Worn without a shoe, a prosthetic foot lands on this part at each step with up to 1,470 N, on wet tiles, gravel and stairs. It fits the rear of an aluminium sole plate 4.76 mm thick and 48 mm wide, which ends 101 mm behind the ankle with 14 mm corner radii. Measured from the ground under the toe, the plate's underside is level at 11.5 mm from 66 mm back to its end, and rises forward from there at up to 11°. It should also keep the plate's edge from striking floors and shins; make 1,000 a year.

Grip and wear on wet ground call for natural rubber, and pressing it in a shut mould forms pocket and tread together. But under a smooth tread, water on wet tiles would have up to 15 mm to go to the nearest edge of the level underside, and the heel could slip as it lands. So four grooves run straight across the underside, 3 mm wide and 2.5 mm deep, centred 73, 81, 89 and 97 mm behind the ankle and open at both sides. The ribs between them are 5 mm wide, so water there is at most 2.5 mm from a groove. The grooves' inner corners are rounded to 1 mm, so that the rubber is less apt to tear there. They leave 5 mm of rubber under the plate, and the tread is due for renewal when they are worn away.

Under the level part of the plate and between the grooves, the tread is 7.5 mm thick, which cushions the landing and leaves rubber to wear. Its underside lies 4 mm above the toe's ground level. Forward of 68 mm it slopes up and thins to about 1.7 mm, ending about 52 mm behind the ankle, so there is only a low step to catch on a stair.

The pocket follows the plate's outline with 0.1 mm to spare. Round it stands a rim 2.9 mm thick, which covers the metal edge and reaches up to 3.8 mm above the plate. The rim also places the tread while its adhesive sets. The lower sides are bevelled at 45°, so a foot that lands tilted meets the ground with a blunt edge of 135° and not a square one.

CAD program (CadQuery, mm):

```python
"""Heel tread."""

import math
import cadquery as cq


def polar(r, angle):
    return cq.Vector(r * math.cos(math.radians(angle)), r * math.sin(math.radians(angle)), 0)


TREAD_T = 3
SOLE_T = 4.76
SPRING_W = 57
TOE_X = -166
SOLE_LEGS = [72, (13, 150), 40, (-24, 130), 22, (11, 60), 36]
HEEL_X = 101
HEEL_PLAN_X = 10  # the sole's sides run parallel from here to the heel
HEEL_PLAN_W = 48
HEEL_PLAN_R = 14
TREAD_RIM = 3
HEEL_BEVEL = [(40, 40), (40, 22), (18, 0)]
HEEL_TREAD_SIDE = [(51.2, 20), (52, 11.3), (68, 4), (HEEL_X + 4, 4), (HEEL_X + 4, 20)]
HEEL_TREAD_SIDE_R = 6  # rounds both lower corners
HEEL_GROOVES = (73, 81, 89, 97)  # these let water out from under the tread
HEEL_GROOVE_W = 3
HEEL_GROOVE_TOP = 6.5
HEEL_GROOVE_R = 1  # rounded roots, against tearing


def both_sides(half):
    return [*half, *((-y, z) for y, z in reversed(half))]


def heel_plan(grown):
    """The heel end of the sole's plan, grown all round and 30 high."""
    return (
        cq.Workplane("XY", origin=(HEEL_PLAN_X, 0, 0))
        .box(HEEL_X + grown - HEEL_PLAN_X, HEEL_PLAN_W + 2 * grown, 30, centered=(False, True, False))
        .edges("|Z and >X")
        .fillet(HEEL_PLAN_R + grown)
    )


def above_sole():
    """All that lies over the sole plate's underside."""
    at, heading = cq.Vector(TOE_X, TREAD_T, 0), 0
    side = cq.Workplane("XZ", origin=(0, SPRING_W, 0)).moveTo(at.x, at.y)
    for leg in SOLE_LEGS:
        if isinstance(leg, tuple):
            angle, radius = leg
            r = math.copysign(radius, angle) + SOLE_T / 2
            centre = at + polar(r, heading + 90)
            middle = centre + polar(r, heading - 90 + angle / 2)
            at = centre + polar(r, heading - 90 + angle)
            side = side.threePointArc((middle.x, middle.y), (at.x, at.y))
            heading += angle
        else:
            at = at + polar(leg, heading)
            side = side.lineTo(at.x, at.y)
    return side.lineTo(at.x, 40).lineTo(TOE_X, 40).close().extrude(2 * SPRING_W)


side = (
    cq.Workplane("XZ", origin=(0, SPRING_W, 0))
    .polyline(HEEL_TREAD_SIDE)
    .close()
    .extrude(2 * SPRING_W)
    .edges("|Y and <Z")
    .fillet(HEEL_TREAD_SIDE_R)
)
bevel = cq.Workplane("YZ").polyline(both_sides(HEEL_BEVEL)).close().extrude(2 * HEEL_X)
heel_pocket = heel_plan(0.1).intersect(above_sole())
groove = (
    cq.Workplane("XY")
    .box(HEEL_GROOVE_W, 2 * SPRING_W, HEEL_GROOVE_TOP, centered=(True, True, False))
    .edges("|Y and >Z")
    .fillet(HEEL_GROOVE_R)
)

result = heel_plan(TREAD_RIM).intersect(side).intersect(bevel).cut(heel_pocket)
for x in HEEL_GROOVES:
    result = result.cut(groove.translate((x, 0, 0)))
```
